- Closes the top of a rack-mounted 13.56 MHz power generator, keeps RF in and lets cooling air out. 600 a year.
- Datum: front end of the body, its middle, and the top plane of the end-panel flanges. The body is 541 mm long and 421 mm wide over its side walls.
- M4 nuts in the end flanges: 10.5 mm from each end, at 50.8 and 152.4 mm either side of the middle.
- M4 nuts in both side walls: 70.5, 290.5 and 470.5 mm from the front, 13.5 mm below the flange plane.
- It holds down a safety switch's 6 mm plunger at the flange plane, 170.5 mm from the front and 201.5 mm right of the middle.
- Two fans, each with an open ring of 57 mm outside and 26 mm inside, blow out through it, 380 to 520 mm from the front.
- Room: 5 mm above the flange plane, screw heads included; 450 mm rack opening.
- In transport about 1 kg of coiled cord lies on it. Room air is 5 to 40 °C.

The height decides the sheet. An M4 pan head is 3.1 mm high, so 1.5 mm sheet brings the total to 4.6 mm of the 5 mm allowed; 2 mm sheet would reach 5.1 mm.

The cover is a U of 5052 aluminium, laser cut and bent with standard tools. It is 421.5 mm wide inside, which leaves 0.25 mm a side over the walls for scatter in the bends. The 5 mm screw holes give the M4 screws 0.5 mm all round for the same reason. The skirts are 24 mm deep, so 9 mm of sheet remains below the screw centres. A chromate coat lets the overlapping seams conduct.

The side holes are unevenly spaced, so a cover turned end for end doesn't line up.

The vent field has 32 x 12 holes of 4 mm. That is 384 × 12.6 = 4,800 mm², more than the fans' 4,000 mm². Each hole is tiny beside the 22 m wavelength. The field ends about 100 mm from the middle, so the switch plunger meets plain sheet.

The part in CadQuery (millimetres):

```python
"""Top cover, drawn upside down.

The origin is the middle of its outer face; +y points to the rear and +z down into the body.
The body's front end is at y = -BODY_L / 2, the flange plane at z = COVER_T.
"""

import cadquery as cq

PANEL_T = 4
BODY_W = 424.5
DEPTH = 545
SHEET, COVER_T, BEND_R, FLANGE, SKIRT = 2, 1.5, 2, 21, 24
BODY_L = DEPTH - PANEL_T
COVER_HOLE = 5
SKIRT_SCREW_DROP = 15
COVER_SCREW_X = (-152.4, -50.8, 50.8, 152.4)
SKIRT_SCREW_Y = (-200, 20, 200)  # uneven, so that a cover goes on one way only
END_ROWS = (-(BODY_L - FLANGE) / 2, (BODY_L - FLANGE) / 2)
VENT_D, VENT_PITCH, VENT_COUNT, VENT_AT = 4, 6.35, (32, 12), (0, 206)

COVER_HOLES = [(x, y) for x in COVER_SCREW_X for y in END_ROWS]


def channel(width, leg, length, t):
    """Sheet bent to a U that opens toward +z and runs along y."""
    inside = (
        cq.Workplane("XY", origin=(0, 0, t))
        .box(width - 2 * t, length, leg, centered=(True, True, False))
        .edges("|Y and <Z")
        .fillet(BEND_R)
    )
    return (
        cq.Workplane("XY")
        .box(width, length, leg, centered=(True, True, False))
        .edges("|Y and <Z")
        .fillet(BEND_R + t)
        .cut(inside)
    )


skirt_holes = (
    cq.Workplane("YZ")
    .pushPoints([(y, SKIRT_SCREW_DROP) for y in SKIRT_SCREW_Y])
    .circle(COVER_HOLE / 2)
    .extrude(BODY_W, both=True)
)
cover_holes = (
    cq.Workplane("XY")
    .pushPoints(COVER_HOLES)
    .circle(COVER_HOLE / 2)
    .extrude(SHEET, both=True)
)
vents = (
    cq.Workplane("XY")
    .center(*VENT_AT)
    .rarray(VENT_PITCH, VENT_PITCH, *VENT_COUNT)
    .circle(VENT_D / 2)
    .extrude(SHEET, both=True)
)

result = (
    channel(BODY_W, SKIRT, BODY_L, COVER_T)
    .cut(skirt_holes)
    .cut(cover_holes)
    .cut(vents)
)
```
